A helicopter's swashplate has an upper ring that must turn with the mast while it slides and tilts. A two-piece scissor drives it. You have the lower piece, from the scissor's hinge to the ring's ball; 12 a year.

Measure from the hinge axis. The ball's centre is 48 mm away. Its bought ball link has a 17 mm shank, tapped M4 for 11 mm, that points at the hinge. The hinge is a 5 mm shoulder screw with an M4 thread 8 mm long, and its shoulder runs in the other piece. That piece's bush flange lies 4 mm to one side of the plane through the ball's centre.

Allow 0.5 N m of drag at the ring. At 37 mm radius that is 14 N on the ball, parallel to the hinge axis. It turns at 1,250 rpm in the open.

The link is a short arm loaded sideways at its ball. The ball link takes up 17 of the 48 mm, so the arm ends 31 mm from the hinge.

It is milled from 7075-T6 bar, 8 mm thick. That puts one face 4 mm from the ball's plane, against the bush flange, and gives the hinge screw's 8 mm thread its full length. The hinge hole is therefore threaded M4 right through.

The end has an M4 thread 10 mm deep along the arm, for a stud that joins it to the ball link. The arm tapers from 10.5 mm at the hinge to 8 mm there, which leaves 2 mm round the thread.

At the hinge hole 14 × 48 = 670 N mm acts on 6.5 × 8² / 6 = 69 mm³, about 10 MPa. The hinge end is rounded to take off weight and sharp corners. Folding doesn't need it, as the other piece lies beside the link, beyond the bush flange.

CAD program (FreeCAD, mm):

```python
"""Scissor link."""

import FreeCAD as App
import Part
from FreeCAD import Vector

X = Vector(1, 0, 0)
Z = Vector(0, 0, 1)
PITCH = {3: 0.5, 4: 0.7, 5: 0.8, 6: 1.0, 8: 1.25, 10: 1.5}  # metric coarse threads


def rod(at, along, d, length):
    return Part.makeCylinder(d / 2, length, at, along)


def tapped(at, along, d, depth, pitch=None):
    """A blind thread, with the tap drill running on beyond it."""
    pitch = pitch or PITCH[d]
    thread = rod(at, along, d, depth)
    return thread.fuse(rod(at, along, round(d - pitch, 1), depth + 2.5 * pitch))


LINK_SHANK = 17
SCISSOR_L = 48

end = SCISSOR_L - LINK_SHANK
corners = [(-5.5, -5.5), (end, -4), (end, 4), (-5.5, 5.5)]
points = [Vector(x, y, -4) for x, y in corners]
link = Part.Face(Part.makePolygon(points + points[:1])).extrude(Z * 8)

# Round the two upright edges at the wide end
wide_end = [e for e in link.Edges if e.BoundBox.ZLength > 7 and e.CenterOfMass.x < 0]
link = link.makeFillet(5, wide_end)

link = link.cut(rod(Z * -4, Z, 4, 8))
link = link.cut(tapped(X * end, X * -1, 4, 10))

result = link.removeSplitter()
Part.show(result)
```
